Each rear wheel of a toy board sits on its own half axle. This gear turns that axle and also supports its inner end.

Datum: the middle of the board, Z outwards along the axle. The half axle is 3 mm steel wire, knurled over its last 11 mm; its end face must come to rest at Z 1.6 when it is pressed in from outside. The ABS frame offers a bore of 6.6 at Z 11.95, narrowing to 6.34 at Z 0; it flares to 7.2 at its mouth at Z 12.25, where a flat rim 9.4 across surrounds it. The opposite wheel has the same arrangement, so stay short of Z 0. A fixed thrust face, 6.4 across, stands at Z 16.35.

The driving gear is PA6 with 16 teeth, module 0.5, 20°, from Z 12.4 to 16.2, its axis 11.95 away. The axle must turn at half its speed. Stall torque is 0.11 N m, and a hand on the board puts up to 45 N on the inner bearing. 200,000 a year.

The gear has to be a drive, a bearing and an end stop at once, so I mould all three in one piece of acetal, which slides well in a plastic bore and against the PA6 gear.

Half speed gives 32 teeth, 3.8 mm wide. A hub 6.4 mm in diameter runs inwards to Z 0.1 and tapers with the frame's bore, 0.1 mm clear a side. Over 12 mm of length, 45 N is only 0.6 MPa.

The bore is blind. Its floor at Z 1.6 stops the axle, so no gauge is needed at the press. Pressed in one axle at a time, each gear slides 0.15 mm inwards until its web rests on the frame's rim, and the frame takes the force. The second hub meets the first on its way and pushes it back out by 0.1 mm. If both axles are pressed at once, the two opposite hubs meet after 0.1 mm each and support each other. One need is missed: a gear that has slid fully inwards stands 0.05 mm past Z 0, so the two hubs can also touch and rub in use. The hub must end at Z 0.2 instead, and the well for the gate's mark at Z 0.5. The grip is 2.96 mm over the knurl's 11 mm; at stall it shears at 0.7 MPa. The mouth is wider, to lead the axle in.

A ring-shaped dish, 1.8 mm deep, thins the web to 2 mm against sink marks. It leaves the centre standing as the thrust face. The gate's mark lies in a small well in the hub's end.

The model, in build123d:

```python
"""Axle gear. Its long hub is the half axle's inner bearing. The axle bottoms in the bore; pressed in alone, it drives the gear's web onto the frame's rim."""

from math import acos, cos, degrees, pi, radians, sin, tan
from build123d import *

def polar(radius, angle, about=(0, 0)):
    return about[0] + radius * cos(radians(angle)), about[1] + radius * sin(radians(angle))


RIB_DRAFT = 0.6
PLAY = 0.1
LEAD_IN = 0.3
AXLE_D = 3
KNURL_GRIP, KNURL_L = 0.04, 11              # the bore's grip on the plain shaft, and the length of the knurl, which stands 0.15 proud of that shaft
MODULE = 0.5
BACKLASH = 0.12
PINION = 10
AXLE_GEAR = 32
GEAR_FROM = 12.4
GEAR_TO = 16.2
GEAR_HUB_D = 6.4
GEAR_FLOOR = 1.6
GATE_WELL = 0.4


def pin(at, d, z0, z1, draft=0):
    """A round pin along Z, of diameter d at z0, that narrows towards z1."""
    plane, height = Plane((*at, z0), x_dir=(0.6, 0.8, 0), z_dir=(0, 0, z1 - z0)), abs(z1 - z0)
    if draft:
        return Solid.make_cone(d / 2, d / 2 - height * tan(radians(draft)), height, plane)
    return Solid.make_cylinder(d / 2, height, plane)


def turned(profile, axis=Axis.Z):
    """A solid of revolution from corners (radius, height) about Z, or (along, radius) about X."""
    corners = [(a, 0, b) if axis == Axis.Z else (a, b, 0) for a, b in profile]
    return Solid.revolve(Face(Wire.make_polygon(corners)), 360, axis)


def cut(*tools):
    add(list(tools), mode=Mode.SUBTRACT)


def teeth(count, z0, z1, shift=0):
    """An involute spur gear from z0 to z1, a tooth on +X."""
    pitch, angle = MODULE * count / 2, radians(20)
    base, root, tip = pitch * cos(angle), pitch - MODULE * (1.25 - shift), pitch + MODULE * ((0.85 if count == PINION else 1) + shift)
    involute = lambda a: tan(a) - a
    half = lambda r: degrees((pi / 2 + 2 * shift * tan(angle) - BACKLASH / MODULE / 2) / count + involute(angle) - involute(acos(min(base / r, 1))))
    low, edges = max(base, root), []
    at = lambda r, a: (*polar(r, a), z0)
    for k in range(count):
        a = 360 * k / count
        for e in (-1, 1):
            edges.append(Edge.make_three_point_arc(*(at(r, a + e * half(r)) for r in (low, (low + tip) / 2, tip))))
            edges += [Edge.make_line(at(root, a + e * half(low)), at(low, a + e * half(low)))] if low > root else []
        edges.append(Edge.make_line(at(tip, a - half(tip)), at(tip, a + half(tip))))
        edges.append(Edge.make_line(at(root, a + half(low)), at(root, a + 360 / count - half(low))))
    return Solid.extrude(Face(Wire.combine(edges)[0]), (0, 0, z1 - z0))


def dish(inner, outer, z, depth):
    """A ring-shaped hollow that thins a wheel's web."""
    return turned([(inner, z), (outer, z), (outer - 0.3, z + depth), (inner + 0.3, z + depth)])


grip, top = (AXLE_D - KNURL_GRIP) / 2, GEAR_FLOOR + KNURL_L
with BuildPart() as gear:
    add([teeth(AXLE_GEAR, GEAR_FROM, GEAR_TO), pin((0, 0), GEAR_HUB_D, GEAR_FROM, PLAY, RIB_DRAFT)])
    chamfer(gear.edges().group_by(Axis.Z)[0], LEAD_IN)
    cut(turned([(0, GEAR_FLOOR), (grip, GEAR_FLOOR), (grip, top), (AXLE_D / 2, top + 0.5), (AXLE_D / 2 + 0.1, GEAR_TO - 0.4), (grip + 0.5, GEAR_TO), (0, GEAR_TO)]),
        dish(GEAR_HUB_D / 2 + 0.3, 6.2, GEAR_TO, -1.8), pin((0, 0), 2, 0, GATE_WELL, 30))

result = gear.part
```
